On top of a drone's nose, a USB-C socket feeds accessories. It is open to the sky whenever none is fitted, and needs a lid. Datum: the socket's centre, on the flat top of a small plinth.

- The plinth's top is 21.6 mm long and 12.6 mm wide, with round ends; the socket's long side runs lengthwise.
- The socket's mouth is 8.34 × 2.56 mm, level with the plinth. Its tongue, 6.69 × 0.7 mm, starts 1 mm down and must not be loaded.
- A 1.7 mm hole lies 7 mm behind the centre, through a 1.3 mm wall. The lid must stay with the craft, and lift 7 mm to swing aside.
- A fingernail notch, 5 mm wide, runs under the lid's front end from 9.5 mm ahead of the centre.
- No more than 2 mm may stand above the plinth.
- IP43, −20 to 50 °C; 12,000 a year.

The socket itself can hold the lid, which saves a catch. That calls for something soft, so the lid is pressed in EPDM, which also bears sun and frost.

The plug measures 8.6 × 2.85 mm, nearly 0.3 mm more than the mouth each way, and is squeezed as it enters. It goes 2.5 mm deep and so overlaps the tongue; a slot in its end leaves the tongue untouched. A slot of 1 × 7 mm wouldn't: the squeeze closes it to 0.71 mm, which leaves the tongue 0.005 mm a side, and moulded rubber scatters by 0.1 mm or more. So the slot measures 1.3 × 7.3 mm, which leaves 0.15 mm of room all round once the plug is squeezed. It starts 0.7 mm below the plate, so that solid rubber above the tongue does the gripping. The squeeze makes that rubber bulge down by 0.1 mm, of the 0.3 mm between it and the tongue.

Above, a plate 1.5 mm thick covers the whole plinth, with its upper edge rounded by 0.6 mm. Its front end reaches 1.3 mm over the notch, enough for a nail.

A stalk 1.4 mm thick hangs from the plate at the rear hole. Its head, 2.5 mm across, is pulled through once and stays behind the wall. The stalk is 8.3 mm long: the wall plus the 7 mm of lift.

A head with only a pointed end would leave nothing to pull by: the point jams 0.75 mm into the 1.3 mm wall, and the soft stalk buckles when pushed. So the head runs out into a tail 1.4 mm thick and 15 mm long, of which 14 mm stand out behind the wall when the head meets the hole. The tail is pulled from inside before the nose is closed, and then cut off at the head's end. The model shows the lid as moulded, with its tail.

The model, in build123d:

```python
"""Port lid. Its plug is squeezed in the mouth of a USB-C socket, and is slotted for the 6.69 x 0.7 tongue."""

import math
from build123d import *

WALL = 1.3
LID_TETHER = 7
TETHER_D = 1.4
TETHER_PULL = 7
TETHER_TAIL = 15  # cut off once the lid is fitted


def turned(profile, x=0, y=0):
    """A solid of revolution about an upright axis, from corners (r, z[, radius])."""
    return Solid.revolve(Face(outline(profile, 0, "y")), 360, Axis.Z).moved(Pos(x, y))


def spot(u, v, w, axis):
    return Vector({"x": (w, u, v), "y": (u, w, v), "z": (u, v, w)}[axis])


def outline(points, level, axis="z", crown=None):
    """A closed wire square to the axis, from corners (u, v[, radius]). crown: the number of a corner through which an arc joins its neighbours."""
    corners, runs, edges = [spot(p[0], p[1], level, axis) for p in points], [], []
    for k, p in enumerate(points):
        here = corners[k]
        if len(p) < 3:
            runs.append([here])
            continue
        u, v = (corners[k - 1] - here).normalized(), (corners[(k + 1) % len(points)] - here).normalized()
        half = math.acos(u.dot(v)) / 2
        runs.append([here + u * (p[2] / math.tan(half)), here + (u + v).normalized() * (p[2] / math.sin(half) - p[2]), here + v * (p[2] / math.tan(half))])
    if crown:
        runs[crown - 1:crown + 2] = [corners[crown - 1:crown + 2]]
    for run, following in zip(runs, runs[1:] + runs[:1]):
        if len(run) == 3:
            edges.append(Edge.make_three_point_arc(*run))
        if (following[0] - run[-1]).length > 1e-6:
            edges.append(Edge.make_line(run[-1], following[0]))
    return Wire(edges)


def tether(length):
    """A stalk from z = 0 downward, with a head that is pulled through its hole once, by its tail, and stays behind the wall"""
    r = TETHER_D / 2
    return turned([(0, 0.3), (r, 0.3), (r, -length), (r + 0.55, -length), (r + 0.55, -length - 0.4), (r, -length - 2), (r, -length - 2 - TETHER_TAIL), (0, -length - 2 - TETHER_TAIL)])


with BuildPart() as lid:
    with BuildSketch():
        SlotOverall(21.6, 12.6, rotation=90)
    extrude(amount=1.5)
    fillet(lid.edges().group_by(Axis.Z)[-1], 0.6)
    with BuildSketch():
        SlotOverall(8.6, 2.85, rotation=90)
    extrude(amount=-2.5)
    # Room for the tongue; the solid rubber above it grips the mouth
    with BuildSketch(Plane.XY.offset(-0.7)):
        Rectangle(1.3, 7.3)
    extrude(amount=-1.8, mode=Mode.SUBTRACT)
    add(tether(WALL + TETHER_PULL).moved(Pos(0, LID_TETHER)))

result = lid.part
```
